An aircraft's port fin folds 90° forward into a deck slot for storage and springs upright at launch. From its fold axis (x forward, y outboard, z up, mm), a 4 mm axle with a 2.1 bore enters from inboard at y −14.2, its 3.98 knurled end 7.5 long. A torsion spring round the axle has its 0.9 mm leg 5.9 above it. Stops meet the root 11.5 behind the axis when upright and 10.7 below it when folded. The slot is 5.6 wide, with its middle at y 0, and ends 200 ahead; round the root, from 11.5 behind the axis to 24 ahead, it opens to y −6.5 and 4.3; the deck is 17.5 above the axis. The fin carries a 20x7x16.6 servo, its output at x −6.5 with the case top at z 16, its plug below and its lead through the axle. A rudder turns on that output and in a cap, 5 high, with a 7.8x1 tongue, 4 deep, at x 6. Fin and rudder need 50 cm² of side area and bear 1.7 N; 100 a year.

A thin blade on a hollow root full of pockets is a printing job: PA12 powder, with only the axle's seat reamed afterwards, to 3.9 mm for the knurl.

Fin and rudder share a section of 33 mm chord, 11% thick. With a trailing edge of 0.8 mm that makes 3.9 mm, so the slot leaves about 0.85 mm on each side. The top is at z 191.5, which gives some 56 cm² and leaves room for the cap before the slot's end. The fin itself stops just ahead of the rudder's round nose.

The root box reaches from x −11.5 to 10.7, so its own faces meet both stops. The servo slides in from outboard with its plug on. A hollow chin of 9.5 mm radius round the axis gives the plug room, and the lead leaves through the axle, so the fold hardly moves it.

A tapered neck joins box and blade. There, 1.7 N at about 85 mm gives roughly 4 MPa, little for PA12.

The part in CadQuery (millimetres):

```python
"""Port fin."""

import math
import cadquery as cq

PORT, STARBOARD = 1, -1
LEAD_IN = 0.3
WALL = 1.2
FIN = dict(chord=33, thickness=0.11, camber=0, edge=0.8)
SERVO_L, SERVO_W, SERVO_H, SERVO_END = 20, 7, 16.6, 4
SPLINE_D = 4
FIN_Y = 36.5
FIN_LE = 16
FIN_FOOT = 18
FIN_TOP = 191.5
RUDDER_X = -6.5
FIN_SERVO_Z = 16
ROOT_INNER = 5.6
ROOT_AFT = -11.5
ROOT_FRONT = 10.7
FIN_HUB_D = 8
FIN_BOSS = (13.5, 21.5)
AXLE_BORE = 2.1
KNURL_D = 3.98
KNURL_L = 7.5
CHIN_R = 9.5
BUSH_FLANGE = 0.75
FIN_SPRING = dict(wire=0.9, mean=11.5, depth=0)
LEG_BEND = 1.25
LEG_PLAY = 0.5


def stations(start, end, count):
    return [start + (end - start) * k / count for k in range(count + 1)]


def block(x0, x1, y0, y1, z0, z1):
    """A box between six faces."""
    return cq.Workplane("XY", origin=(x0, y0, z0)).box(x1 - x0, y1 - y0, z1 - z0, centered=False)


def rod(d, start, end, z=0):
    """A cylinder along y, from start to end, at height z."""
    return cq.Workplane("XZ", origin=(0, start, z)).circle(d / 2).extrude(start - end)


def camber_z(foil, s):
    return foil["camber"] * foil["chord"] * (1 - ((s - 0.4) / (0.4 if s < 0.4 else 0.6)) ** 2)


def half_thickness(foil, s):
    shape = 0.2969 * math.sqrt(s) - 0.126 * s - 0.3516 * s ** 2 + 0.2843 * s ** 3 - 0.1036 * s ** 4
    return 5 * foil["thickness"] * foil["chord"] * shape + foil["edge"] * s / 2


def surface(foil, nose, side, rear):
    """Points of the upper (1) or lower (-1) face from the leading edge at x = nose to rear."""
    last = math.sqrt((nose - rear) / foil["chord"])
    return [
        (nose - s * foil["chord"], camber_z(foil, s) + side * half_thickness(foil, s))
        for s in (root ** 2 for root in stations(0, last, 14))
    ]


def leg_radius(spring):
    return math.hypot(spring["mean"] / 2, LEG_BEND * spring["wire"])


def leg_hole(spring):
    return max(spring["wire"], spring["depth"]) + LEG_PLAY


RUDDER_R = half_thickness(FIN, (FIN_LE - RUDDER_X) / FIN["chord"])
FIN_REAR = RUDDER_X + RUDDER_R + 0.4
HUB_END, KNURL_SEAT = FIN_BOSS[1] + BUSH_FLANGE + 0.05 - FIN_Y, KNURL_D - 0.08


def make_port_fin():
    """The rudder's servo lies in the root and folds with the fin. It goes in from outboard with its plug on, which hangs in a hollow chin."""
    clear = RUDDER_X + SPLINE_D / 2 + 1.5
    foot_x, foot_y = (clear + ROOT_FRONT) / 2, (SERVO_W / 2 - ROOT_INNER) / 2
    root_z, root_h = (FIN_SERVO_Z - 0.1) / 2, SERVO_H + 2.5

    root = (
        block(ROOT_AFT, ROOT_FRONT, -ROOT_INNER, SERVO_W / 2, root_z - root_h / 2, root_z + root_h / 2)
        .edges("|Y").edges("<Z").fillet(1)
    )
    chin = rod(2 * CHIN_R, -ROOT_INNER, SERVO_W / 2)
    hub = rod(FIN_HUB_D, -ROOT_INNER, HUB_END)
    neck = (
        cq.Workplane("XY", origin=(foot_x, foot_y, FIN_SERVO_Z + 1.5))
        .rect(ROOT_FRONT - clear, SERVO_W / 2 + ROOT_INNER)
        .workplane(offset=FIN_FOOT + 8 - FIN_SERVO_Z - 1.5)
        .center(clear + 6 - foot_x, -foot_y)
        .rect(10, 2)
        .loft(ruled=True)
    )
    upper, lower = (surface(FIN, FIN_LE, side, FIN_REAR) for side in (PORT, STARBOARD))
    blade = (
        cq.Workplane("XY", origin=(0, 0, FIN_FOOT + 3))
        .spline(upper[::-1] + lower[1:])
        .close()
        .extrude(FIN_TOP - FIN_FOOT - 3)
    )
    fin = root.union(chin).union(hub).union(neck).union(blade)

    fin = fin.cut(block(
        RUDDER_X - SERVO_END - 0.1, RUDDER_X + SERVO_L - SERVO_END + 0.1,
        -SERVO_W / 2 - 0.1, 9,
        FIN_SERVO_Z - SERVO_H - 0.1, FIN_SERVO_Z + 0.1,
    ))
    fin = fin.cut(block(-20, clear, -9, 9, FIN_SERVO_Z, FIN_FOOT + 3))
    fin = fin.cut(rod(KNURL_SEAT, HUB_END, HUB_END + KNURL_L))
    lead_in = cq.Solid.makeCone(
        KNURL_SEAT / 2 + LEAD_IN, KNURL_SEAT / 2 - 0.1, LEAD_IN + 0.1,
        cq.Vector(0, HUB_END, 0), cq.Vector(0, 1, 0),
    )
    fin = fin.cut(cq.Workplane(obj=lead_in))
    fin = fin.cut(rod(2 * (CHIN_R - WALL), -SERVO_W / 2 - 0.1, SERVO_W))
    fin = fin.cut(rod(AXLE_BORE + 0.4, HUB_END, 0))  # the servo's lead leaves through the axle
    lead_slot = (
        cq.Workplane("XZ", origin=(0, HUB_END + KNURL_L, -0.9))
        .slot2D(2 * 0.9 + AXLE_BORE + 0.4, AXLE_BORE + 0.4, 90)
        .extrude(-SERVO_W)
    )
    fin = fin.cut(lead_slot)
    fin = fin.cut(rod(leg_hole(FIN_SPRING), -ROOT_INNER, 0, leg_radius(FIN_SPRING)))
    return fin.cut(block(2, 10, -0.6, 0.6, FIN_TOP - 4.3, FIN_TOP))


result = make_port_fin()
```
